This shaft drives and carries the front rotor of a cargo helicopter.

Datum: where its axis crosses the drive shaft's; z up.

- Gear: bore 49.97, z -70 to -33, key 14 x 9 x 32.
- Below it: a 1 mm shim, a 50 mm bearing from -71 to -101.2, and an M50x1.5 nut 14 mm thick.
- Upper roller bearing: bore 50, z 219.8 to 239.8, on a 0.3 mm ring. It lets the shaft float.
- Lip seal: 50 mm, z 240.8 to 248.8.
- Fixed guide: bore 52, up to z = 387.5.
- Collar: bore 49.85, located by an M6 screw at z = 408, 256.7° anticlockwise from the keys.
- Rotor hub: bore 44, z 506 to 574, key 12 x 8 x 63. An M42x1.5 cap nut above it has 20 mm of thread.
- Loads: 435 N m torque, 3,140 N lift, 500 N m hub moment, 1,190 rpm.
- 30 a year.

Bending turns over once per revolution, so fatigue governs. Heat-treated 42CrMo4 suits that. Starting from tube leaves a 25.4 mm bore, which removes about 26 % of a 50 mm section but only 7 % of its stiffness.

The hub seat is the weakest section. It is 44.02 mm across with a keyseat 5 mm deep, and 500 N m gives about 80 MPa there. If it met the shoulder under the hub, at z = 506, in a sharp corner, a fatigue crack would start there. So that corner has a 0.8 mm radius, which the 1 mm chamfer in the hub's bore clears. The ground seats would end just as sharply at both collars, so each has an undercut there, 2.5 mm wide. At the gear it is 0.2 mm deep with a 1 mm radius, which the 1 mm chamfer in the gear's bore clears. The 0.3 mm ring under the roller bearing has no chamfer, so there the whole radius must lie below the seat: 0.5 mm deep with a 0.5 mm radius. That leaves 49 mm, where 500 N m gives about 47 MPa.

Two 56.5 mm collars are left standing from the 57.15 mm stock. The lower one stops the gear, so that gear, shim and bearing are clamped against it by the nut. The upper one supports the roller bearing's inner ring.

Bearing and gear seats are ground to 50.02 mm. That makes the gear a 0.05 mm shrink fit over its key. Above the seal the shaft drops to 49.8 mm, so the collar slides on and the guide stays clear. The keyseats are milled, and one tapped hole takes the collar's screw.

CAD program (CadQuery, mm):

```python
"""Front mast."""

import math
import cadquery as cq

HUB_Z = {"Front": 1520, "Rear": 1680}
SENSE = {"Front": -1, "Rear": 1}  # the front rotor turns clockwise from above, the rear one against it
SHAFT_Z = 980
KEYS = {"flange": (8, 7, 32, 4), "pulley": (10, 8, 45, 5), "hub": (12, 8, 63, 5), "wheel": (14, 9, 32, 5.5)}  # DIN 6885: width, height, length, depth in the shaft
SEAT = 0.02  # a bearing's inner ring is this tight on the shaft (m5)
HUB_FIT = 0.02
BEARINGS = {
    "Mast bearing": ("double-row angular contact ball bearing 3210 C4, 50x90x30.2", 50, 90, 30.2, 680),
    "Steady bearing": ("cylindrical roller bearing NU 210 C4, 50x90x20", 50, 90, 20, 480),
    "Pinion bearing": ("taper roller bearing 30207, 35x72x18.25", 35, 72, 18.25, 330),
    "Pulley bearing": ("ball bearing 6207-2RS, 35x72x17", 35, 72, 17, 290),
    "Swash bearing": ("thin ball bearing 61818-2RS, 90x115x13", 90, 115, 13, 280),
    "Root bearing": ("needle roller bearing NKIS 30, 30x52x22", 30, 52, 22, 184),
    "Grip bearing": ("needle roller bearing NA 4904, 20x37x17", 20, 37, 17, 75),
}
MAST_SHIM, GREASE_RING = (50.1, 62, 1), (50.1, 86, 0.3)  # DIN 988, chosen to set the wheel's mounting distance; Nilos ring
FOOT_NUT = (1.5, 70, 14)
WHEEL_WEB, WHEEL_HUB = -33, -70
MAST_D = 50
MAST_BORE = 25.4
MAST_COLLAR = 56.5
GEAR_UNDERCUT, RING_UNDERCUT, HUB_RADIUS = (0.2, 1), (0.5, 0.5), 0.8  # an undercut's depth and radius; the radius under the hub
GUIDE_FLANGE = 12
GUIDE_SPIGOT = 5
HUB_H = 34
HUB_BORE = 44
MAST_THREAD = (42, 1.5, 20)
HORN_AT = 75
HORN_ARM = 64
SWASH_DROP = 190
SEAT_H = 12.5
STAR_T = 12.7
STAR_DROP = SEAT_H + STAR_T / 2
UPPER_LINK = 58
LOWER_LINK = 68
LUG_T = 12.7
GUIDE_DROP = SWASH_DROP + STAR_DROP + LOWER_LINK + LUG_T / 2 + GUIDE_FLANGE
EYE_SPAN = 14
LINK_LEAD = math.degrees(math.atan2(HORN_ARM, HORN_AT - EYE_SPAN / 2))


def sin(a):
    return math.sin(math.radians(a))


def cos(a):
    return math.cos(math.radians(a))


def polar(r, a, z=0):
    return cq.Vector(r * cos(a), r * sin(a), z)


def profile(*corners):
    """Half section of a turned piece from (diameter, z) corners; a third number chamfers that corner."""
    flat, points = [cq.Vector(c[0] / 2, c[1]) for c in corners], []
    for k, (corner, p) in enumerate(zip(corners, flat)):
        points += [p + (q - p).normalized() * corner[2] for q in (flat[k - 1], flat[(k + 1) % len(flat)])] if len(corner) > 2 else [p]
    return cq.Workplane("XZ").polyline(points).close()


def drill(origin, z, d, depth):
    """A hole that goes down from a place, against its z."""
    return cq.Workplane(cq.Plane(origin, xDir=(0, 0, 1), normal=z)).circle(d / 2).extrude(-depth)


def keyseat(key, shaft, z):
    """On the +x side of a shaft along z."""
    width, height, length, depth = KEYS[key]
    plane = cq.Plane((shaft / 2 - depth, 0, z), xDir=(0, 0, 1), normal=(1, 0, 0))
    return cq.Workplane(plane).slot2D(length, width).extrude(height)


SUMP_SHOULDER = WHEEL_HUB - MAST_SHIM[2]
SUMP_SEAT = SUMP_SHOULDER - BEARINGS["Mast bearing"][3]
MAST_FOOT = SUMP_SEAT - FOOT_NUT[2] - 2


def tower_top(end):
    return HUB_Z[end] - GUIDE_DROP - SHAFT_Z


def top_seat(end):
    return tower_top(end) - GUIDE_SPIGOT - BEARINGS["Steady bearing"][3]


SCISSOR_DROP = SWASH_DROP - UPPER_LINK
WHEEL_KEY = (WHEEL_WEB + WHEEL_HUB) / 2 - 1
FOOT_RELIEF = (SUMP_SEAT - 1, SUMP_SEAT + 2.15)


def scissor_azimuth(end):
    return 150 + SENSE[end] * (LINK_LEAD - 60)


end = "Front"

hub, seat, journal = HUB_Z[end] - SHAFT_Z, top_seat(end), MAST_D + SEAT
thread, _, length = MAST_THREAD
neck, shoulder = hub + HUB_H - 1, seat - GREASE_RING[2]
gear_root, ring_root = (journal - 2 * depth for depth, _ in (GEAR_UNDERCUT, RING_UNDERCUT))

part = profile(
    (MAST_BORE, MAST_FOOT), (MAST_D, MAST_FOOT, 1.2), (MAST_D, FOOT_RELIEF[0]), (MAST_D - 2.4, FOOT_RELIEF[0]), (MAST_D - 2.4, FOOT_RELIEF[1]), (journal - 0.6, FOOT_RELIEF[1]), (journal, FOOT_RELIEF[1] + 1.5),
    (journal, WHEEL_WEB - 2.5), (gear_root, WHEEL_WEB - 1.5), (gear_root, WHEEL_WEB), (MAST_COLLAR, WHEEL_WEB), (MAST_COLLAR, WHEEL_WEB + 8), (MAST_D - 2, WHEEL_WEB + 20), (MAST_D - 2, seat - 20), (MAST_COLLAR, seat - 8),
    (MAST_COLLAR, shoulder), (ring_root, shoulder), (ring_root, shoulder + 1), (journal, shoulder + 2.5), (journal, seat + 34), (MAST_D - 0.2, seat + 35), (MAST_D - 0.2, hub - HUB_H, 0.3), (HUB_BORE + HUB_FIT, hub - HUB_H), (HUB_BORE + HUB_FIT, neck, 0.5),
    (thread - 2.4, neck), (thread - 2.4, neck + 3.15), (thread, neck + 3.15), (thread, neck + length, 1.2), (MAST_BORE, neck + length),
).revolve(360, (0, 0, 0), (0, 1, 0))

for d, z, r in ((gear_root, WHEEL_WEB, GEAR_UNDERCUT[1]), (ring_root, shoulder, RING_UNDERCUT[1]), (HUB_BORE + HUB_FIT, hub - HUB_H, HUB_RADIUS)):  # against fatigue
    part = part.edges("%CIRCLE").filter(lambda e: abs(e.radius() - d / 2) < 0.01 and abs(e.Center().z - z) < 0.01).fillet(r)

a = scissor_azimuth(end) + 90
result = (
    part.cut(keyseat("wheel", MAST_D, WHEEL_KEY))
    .cut(keyseat("hub", HUB_BORE, hub))
    .cut(drill(polar(MAST_D / 2, a, hub - SCISSOR_DROP), polar(1, a), 6, 13))
)
```
